A clamp ring with two screw pockets sits in a groove round a robot's forearm, where people may touch it, and needs a soft cover that keeps dirt out, comes off by hand for service and goes back on without tools. The clamp is Ø93.6 and 12 wide; the groove is 13 wide, between shoulders of Ø96 over which the cover has to pass, and the cover may stand at most 0.5 proud of them. Oil mist and 0 to 50 °C are normal there, and 6,000 covers are needed a year.

A closed rubber ring holds itself by its own stretch, so it needs no fastener and hides the screw pockets all round. NBR withstands the oil mist. The section is a plain rectangle, which suits a simple compression mould.

It is moulded with a bore of Ø90, 3.6 less than the clamp, so that it always grips. A moulded bore of this size can come out 0.5 larger, and from 20 to 50 °C the rubber grows about 0.4 more than the aluminium clamp, so a bore of Ø93, only 0.6 less than the clamp, could lie 0.3 loose and let dirt in. With Ø90 the same worst case leaves 2.7 of grip. To get over the shoulders it stretches from 90 to 96, about 7%, which is still easy by hand.

The wall is 1.5, so the outside is moulded at Ø93. Stretched over the clamp it comes out at about Ø96.5, 0.3 proud of the skin and within the 0.5 allowed. The band is moulded 12.6 wide. The stretch on the clamp, 4%, narrows it to about 12.35, which still covers the 12 mm clamp and leaves 0.65 in the groove, so the band drops in without buckling.

The part in CadQuery (millimetres):

```python
"""Forearm band."""

import cadquery as cq

BAND_WIDTH, BAND_THICK, BAND_GAP, BAND_GRIP = 13, 1.2, 0.4, 1.8  # the grip, a side, outlasts the moulding tolerance and the growth at 50 degrees
BAND_WALL = 1.5  # as moulded; BAND_THICK is the room between clamp and skin
NARROW_R = 48


def band(r):
    """As moulded: it is stretched over the clamp."""
    bore = r - BAND_THICK - BAND_GRIP
    return (
        cq.Workplane("XY")
        .workplane(offset=-BAND_WIDTH / 2)
        .circle(bore + BAND_WALL)
        .circle(bore)
        .extrude(BAND_WIDTH - BAND_GAP)
    )


result = band(NARROW_R)
```
